- Top face of a swing-out support arm on an induction heater. Hot bearings, hubs and couplings at up to 200 °C are set down on it, in a stray magnetic field. It is also the arm's upper hinge eye.
- Load: half of 300 kg, 1,470 N.
- Datum: the hinge axis. "Back" is along the closed arm, "out" is away from the machine.
- Arm: a flat seat 4 mm below the work face, from 40 to 476 mm back. A rim bounds it 36.5 mm out. M5 threads are 81 and 431 mm back, 7 mm out.
- Hinge pin: 11.85 mm, with a 15 mm head at 90° that must not stand above the work face.
- Bush flange, 24 mm across, round the pin at seat level.
- Deck, flush with the work face: its edge runs 16 mm inward of the axis to 34 mm in front of it, then turns 45° inward. The arm swings 125° past it.
- Yearly need: 400.

Hot work and a stray field together call for 304 stainless, which is practically non-magnetic and stands 200 °C. The plate is laser-cut from 4 mm sheet and countersunk. Its edges are then broken by 0.3 mm with a brush, and it gets silicone paint.

The 4 mm fills the step between seat and work face. An M5 countersink takes 2.9 mm of it, so screws and pin head both sit flush under the work. The seat carries the plate for most of its length, and at the hinge it rests on the bush's flange.

The strip is 51.9 mm wide, which leaves 0.3 mm to the rim and 0.3 mm to the deck. The eye has a radius of 15.7 mm about the pin, so it clears the deck's edge at every angle.

The outer corner runs in to the eye along a tangent. Carried square to the hinge line, it would strike the deck at about 116°.

The part in FreeCAD (millimetres):

```python
"""Far arm plate, drawn as the near arm's and then mirrored.

The finished plate's hinge axis is at x = 434, y = 92, and its work face at z = 105. Back is -x, out is +y.
"""

from math import acos, atan2, cos, hypot, sin
import FreeCAD as App
import Part
from FreeCAD import Vector

FAR = 1
DOWN = Vector(0, 0, -1)
CLEARANCE = {3: 3.4, 4: 4.5, 5: 5.5, 6: 6.6, 8: 9}
COUNTERSINK = 2.24  # ISO 10642 head, in diameters
DECK_TOP = 105
SHEET_BREAK = 0.3
ARM_X0 = -42
ARM_X1 = 415
ARM_HALF = 131
ARM_RIM = 2.5
PIVOT_X, PIVOT_Y, PIVOT_D, PIVOT_EYE = 434, 92, 12, 15.7
PLATE_T = 4
PIN_HEAD = 15
PLATE_SCREWS = ((3, 99), (353, 99))


def eye_strap(x0, half):
    """A strip along the near arm, from x0 to an eye round the pivot; its outer corner runs in to the eye along a tangent."""
    corner = Vector(ARM_X1 + 3, -half, 0)
    dx, dy = corner.x - PIVOT_X, corner.y + PIVOT_Y
    turn = atan2(dy, dx) + acos(PIVOT_EYE / hypot(dx, dy))
    touch = Vector(PIVOT_X + PIVOT_EYE * cos(turn), PIVOT_EYE * sin(turn) - PIVOT_Y, 0)
    inner = PIVOT_EYE - PIVOT_Y
    end = Vector(PIVOT_X, inner, 0)
    outline = Part.makePolygon([end, Vector(x0, inner, 0), Vector(x0, -half, 0), corner, touch])
    eye = Part.Arc(touch, Vector(PIVOT_X + PIVOT_EYE, -PIVOT_Y, 0), end).toShape()
    return Part.Face(Part.Wire(outline.Edges + [eye]))


def countersunk_hole(plate, x, y, radius, head_radius):
    """Cut a through hole with a 90 degree countersink in the top of the plate."""
    top = Vector(x, y, DECK_TOP)
    plate = plate.cut(Part.makeCylinder(radius, PLATE_T, top, DOWN))
    return plate.cut(Part.makeCone(head_radius, radius, head_radius - radius, top, DOWN))


def arm_plate(side):
    """The non-magnetic face that the bearing lies on, and the upper eye of the hinge."""
    strap = eye_strap(ARM_X0, ARM_HALF - ARM_RIM - 0.3)
    plate = strap.translated(Vector(0, 0, DECK_TOP)).extrude(DOWN * PLATE_T)
    for x, y in PLATE_SCREWS:
        plate = countersunk_hole(plate, x, -y, CLEARANCE[5] / 2, 5 * COUNTERSINK / 2)
    plate = countersunk_hole(plate, PIVOT_X, -PIVOT_Y, PIVOT_D / 2, PIN_HEAD / 2)
    if side == FAR:
        plate = plate.mirror(Vector(0, 0, 0), Vector(0, 1, 0))
    return plate


sheet = arm_plate(FAR)

# The outline's edges, top and bottom; the holes' rims have a single vertex
rim = [
    e for e in sheet.Edges
    if len(e.Vertexes) == 2 and abs(e.Vertexes[0].Z - e.Vertexes[1].Z) < 0.01
]

result = sheet.makeChamfer(SHEET_BREAK, rim)
Part.show(result)
```
